The left end of a low chest of drawers carries the top, the shelf and the bottom, and stands on the floor. Heights are from the floor, depths from the front edge, in mm.
- Top: 20 thick, underside at 345. Its end has two notches, 88.2 long and 20 deep, centred at depths 134.5 and 310.5.
- Bottom and shelf: 20 thick, undersides at 19 and 182, depth 0 to 439. Both reach 7 past this part's inner face.
- Two base rails: 31 high, standing on the floor at depths 0 to 20 and 419 to 439, also reaching 7 past. The bottom is rebated 12 deep to lap over them.
- Back panel: 6 thick, at depth 439 to 445, reaching 13.9 past. Its edge must not show from the side.
- Pegs: bamboo, 5 thick and 40 long, driven from outside into the middle of each board's thickness, at depths 112.5, 156.5, 288.5 and 332.5 for the top and 57.5, 167.5, 277.5 and 387.5 for shelf and bottom. Their holes are drilled through the clamped joint.
- Load: 600 N downward when the top is loaded at this end.
- Room air up to 70 % humidity; openings must keep their height.
- Mass: 1.5 kg at most.
- 150 a year.

The openings must keep their height in humid air, so the grain stands upright: wood hardly moves along it. Edge-glued cedar, 20 mm thick to fill the top's notches, weighs about 1.1 kg, where oak would pass 2 kg. Strength doesn't decide it, since 600 N on the foot is under 0.1 MPa.

The board is sawn, then routed on its inner face. Housings 7 deep take bottom, shelf and rails and leave 13 mm of wood. They are 0.2 wider than the boards, so that these slide in with glue. The back's rebate is 14 deep, and the remaining 6 mm hides the panel's edge. It makes this a left-hand part.

Two fingers, 88 wide, rise through the top's notches and show there. Twelve 4.9 mm holes take 5 mm bamboo pegs, four into each board. The long outer edges are rounded to 2 mm.

The model, in CadQuery:

```python
"""Left side. hand: 1 for the right side, -1 for the left; the rear edge lies that way along y.

x runs outward from the inner face, y from the middle of the depth, z up from the floor.
"""

import cadquery as cq

DEPTH, HEIGHT = 445, 365
BOARD = 20
BASE = 39
EASE = 2
FINGER = 88  # two through fingers here, between the top's three
BACK, REBATE = 6, 14  # plywood, let into top and sides
FIT = 0.2
HOUSING = 7
PEG_HOLE = 4.9
FINGER_PEGS, BOARD_PEGS = (-110, -66, 66, 110), (-165, -55, 55, 165)
CASE = DEPTH - BACK
OPENING = (HEIGHT - BASE - 2 * BOARD) / 2
BOTTOM_Z, SHELF_Z, TOP_Z = BASE - BOARD, BASE + OPENING, HEIGHT - BOARD

PEG_ROWS = [(TOP_Z, FINGER_PEGS), (SHELF_Z, BOARD_PEGS), (BOTTOM_Z, BOARD_PEGS)]
PEGS = [(y, z + BOARD / 2) for z, row in PEG_ROWS for y in row]

hand = -1

side = (
    cq.Workplane("YZ")
    .moveTo(0, TOP_Z / 2)
    .rect(DEPTH, TOP_Z)
    .extrude(BOARD)
    .pushPoints([(-FINGER, TOP_Z + BOARD / 2), (FINGER, TOP_Z + BOARD / 2)])
    .rect(FINGER, BOARD)
    .extrude(BOARD)
)
side = side.faces(">X").edges("<Y or >Y or >Z").fillet(EASE)

# housings for bottom, shelf and rails
side = (
    side.pushPoints([(0, BOTTOM_Z + BOARD / 2), (0, SHELF_Z + BOARD / 2)])
    .rect(DEPTH, BOARD + FIT)
    .cutBlind(HOUSING)
    .pushPoints([(-hand * BACK / 2 + s * (CASE - BOARD) / 2, BASE / 2) for s in (-1, 1)])
    .rect(BOARD + FIT, BASE)
    .cutBlind(HOUSING)
)

# rebate for the back
side = side.pushPoints([(hand * CASE / 2, TOP_Z / 2)]).rect(BACK, TOP_Z).cutBlind(REBATE)

side = side.pushPoints(PEGS).circle(PEG_HOLE / 2).cutThruAll()

result = side
```
